Two flat straps hold a pair of batteries down in a steel hull. At each wall the straps need something to be screwed to. Datum: the wall's inner face, the battery's nominal top, and the middle between the straps.

- Straps: 40 wide, 6 thick, 75 apart between centres. Their undersides lie 11 above the battery.
- Their M6 x 12 screws go in from above, 16 from the wall.
- The battery's side is 11.5 from the wall. It is slid in lengthwise underneath, and may be 2 taller than nominal.
- A 3 g bump puts 280 N upward on each screw.
- The wall is 5 mm structural steel, painted after welding.
- Damp bay; the screws are undone at each battery change.
- 300 a year.

The part has to fit between strap and battery and hold a thread that is used repeatedly. I make it a plain strip of 8 mm S355, laser-cut, tapped and welded to the wall along one edge. A folded bracket with nuts would need more height.

Its top carries the straps at 11, so its underside is at 3. A battery that is 2 taller still slides under with 1 mm to spare.

After the strap, 6 mm of screw is left, which engages six turns and stays inside the strip, clear of the battery.

The strip is 125 long, so both straps lie fully on it with 5 mm over at each end. It is 26 wide, with the M6 holes 16 from the wall and 10 from the free edge. Two screws bend it at the wall with 560 x 16 = 9 N m, or about 7 MPa, so thread and room set the thickness, not strength.

CAD program (build123d, mm):

```python
"""Strap cleat. Just above the batteries; y = 0 is the edge that is welded to the hull's side, and z = 0 the underside, 3 above the battery's nominal top."""

from build123d import *

SIDES = (1, -1)  # toward each end of the strip
HULL_T = 5
HULL_Y = 200
HULL_IN = HULL_Y - HULL_T
STRAP_XS = (335, 410)
STRAP_W = 40
STRAP_SCREW_Y = 179
CLEAT_T, CLEAT_W = 8, 26
STRAP_SPAN = STRAP_XS[1] - STRAP_XS[0]
CLEAT_TAPS = [(e * STRAP_SPAN / 2, STRAP_SCREW_Y - HULL_IN) for e in SIDES]

with BuildPart() as cleat:
    with BuildSketch():
        Rectangle(STRAP_SPAN + STRAP_W + 10, CLEAT_W, align=(Align.CENTER, Align.MAX))
        with Locations(*CLEAT_TAPS):
            Circle(6 / 2, mode=Mode.SUBTRACT)  # tapped M6
    extrude(amount=CLEAT_T)

result = cleat.part
```
